- Turning part of a hoist swivel. It carries a weighing unit below and a control box around it: 4.44 kN, indoors, 200 a year.
- Datum: centre of the lower face; z up, y to the rear.
- It hangs on the upper washer of a 20 x 35 x 10 mm thrust bearing, top face at z = 45, corners 0.3 mm.
- Above that: a bush 24.07 x 12.5 mm, top at 58, round a 19.88 mm shaft; then a neck ring with a 24.95 x 4.5 mm spigot, seated at 65.
- From below: the weighing unit's 45.95 mm spigot, 22 mm long, held by an 8 x 70 mm pin along y at z = 11. A 35.9 mm lid inside it reaches z = 28; its upper O-ring seals at 25.5 in a 36 mm bore.
- Box top plate: underside at z = 20.5, hole 58 mm, M6 screws at (±22.3, ±29.5).
- Box liner: side walls at x = ±32, rear wall at y = 38 with M4 screws at x = ±12, z = 11.

The bores share one axis, so this is a turned part, with the flange sides milled afterwards. An internal shoulder at 45 mm hangs on the bearing; its R0.3 corner clears the washer. Above it a 24 mm bore takes the bush, which stops against a 2 mm web, and a 25 mm mouth takes the neck ring.

The flange is cut to 62 x 76 mm, 1 mm clear of each liner side wall and touching the rear one. It is 20.5 mm high to meet the top plate. The M6 holes are tapped for the upper 12 mm and opened to 6.6 mm below.

The pin hole is 8.1 mm and blind, 70.2 mm deep, so the pin enters from the rear only and the liner then covers it. At the front the pin bears over 9 mm: 2,222 / (8 × 9) = 31 MPa. That is low enough to leave the 42CrMo4 unhardened. The barrel is 57.15 mm across, with a 4.5 mm top chamfer.

The part in OpenSCAD (millimetres):

```openscad
// Swivel housing.

$fn = 192;

HOUSING_Z = 167;
BOX_TOP = 190.5;
HOUSING_TOP = 232;
LARGE_BAR = 57.15;
LEAD_IN = 0.5;
CLEAR_6 = 6.6;  // ISO 273 medium clearance hole
HOUSING_L = HOUSING_TOP - HOUSING_Z;
HOUSING_CHAMFER = 4.5;
PLATE_T = 3;
FLANGE_H = BOX_TOP - PLATE_T - HOUSING_Z;
FLANGE_D = 86;
FLANGE_W = 62;
FLANGE_Y = 38;
FLANGE_SCREWS = [for (x = [-22.3, 22.3], y = [-29.5, 29.5]) [x, y]];
FLANGE_TAP_L = 12;
PILOT_D = 46;
SPIGOT_L = 22;
CELL_PIN_AT = 11;
HOUSING_PIN_HOLE = 8.1;
HOUSING_PIN_HOLE_L = 70.2;
LINER_SCREW_X = 12;
LINER_TAP_L = 8;
BEARING_D = 35;
BEARING_R = 0.3;  // its washers' corners to ISO 104, and the largest radius that their seats may have
CHAMBER_D = 36;
CHAMBER_MOUTH = 37;
CHAMBER_LEAD = 1.4;
BEARING_SEAT_L = 4;
SHOULDER_AT = 45;
BUSH_D = 24;
WEB_AT = 58;
WEB_T = 2;
WEB_BORE = 21;
NECK_SEAT = 25;
eps = 0.01;

// Turned outlines, as [diameter, z]
HOUSING_OUTSIDE = [
    [FLANGE_D - 2 * LEAD_IN, 0], [FLANGE_D, LEAD_IN],
    [FLANGE_D, FLANGE_H - LEAD_IN], [FLANGE_D - 2 * LEAD_IN, FLANGE_H],
    [LARGE_BAR, FLANGE_H],
    [LARGE_BAR, HOUSING_L - HOUSING_CHAMFER], [LARGE_BAR - 2 * HOUSING_CHAMFER, HOUSING_L],
];
HOUSING_INSIDE = [
    [PILOT_D + 2 * LEAD_IN, -eps], [PILOT_D + 2 * LEAD_IN, 0],
    [PILOT_D, LEAD_IN], [PILOT_D, SPIGOT_L + LEAD_IN],
    [CHAMBER_MOUTH, SPIGOT_L + LEAD_IN], [CHAMBER_D, SPIGOT_L + LEAD_IN + CHAMBER_LEAD],
    [CHAMBER_D, SHOULDER_AT - BEARING_SEAT_L - 1],
    [BEARING_D, SHOULDER_AT - BEARING_SEAT_L],
    for (a = [0:15:90])
        [BEARING_D - 2 * BEARING_R * (1 - cos(a)), SHOULDER_AT - BEARING_R * (1 - sin(a))],
    [BUSH_D + 2 * LEAD_IN, SHOULDER_AT], [BUSH_D, SHOULDER_AT + LEAD_IN],
    [BUSH_D, WEB_AT], [WEB_BORE, WEB_AT], [WEB_BORE, WEB_AT + WEB_T + 1],
];
HOUSING_MOUTH = [
    [NECK_SEAT, WEB_AT + WEB_T], [NECK_SEAT, HOUSING_L - LEAD_IN],
    [NECK_SEAT + 2 * LEAD_IN, HOUSING_L], [NECK_SEAT + 2 * LEAD_IN, HOUSING_L + eps],
];

// The solid between the z axis and a turned outline.
module turned(outline) {
    rotate_extrude()
        polygon(concat(
            [[0, outline[0][1]]],
            [for (p = outline) [p[0] / 2, p[1]]],
            [[0, outline[len(outline) - 1][1]]]
        ));
}

// A hole from the flange's rear flat towards the front.
module rear_hole(x, diameter, depth) {
    translate([x, FLANGE_Y + eps, CELL_PIN_AT])
        rotate([90, 0, 0])
            cylinder(d = diameter, h = depth + eps);
}

module housing() {
    difference() {
        intersection() {
            turned(HOUSING_OUTSIDE);
            translate([-FLANGE_W / 2, -FLANGE_Y, -eps])
                cube([FLANGE_W, 2 * FLANGE_Y, HOUSING_L + 2 * eps]);
        }
        turned(HOUSING_INSIDE);
        turned(HOUSING_MOUTH);

        for (p = FLANGE_SCREWS)
            translate([p[0], p[1], -eps]) {
                cylinder(d = 6, h = FLANGE_H + 2 * eps);
                cylinder(d = CLEAR_6, h = FLANGE_H - FLANGE_TAP_L + eps);
            }

        rear_hole(0, HOUSING_PIN_HOLE, HOUSING_PIN_HOLE_L);
        for (x = [-LINER_SCREW_X, LINER_SCREW_X])
            rear_hole(x, 4, LINER_TAP_L);
    }
}

housing();
```
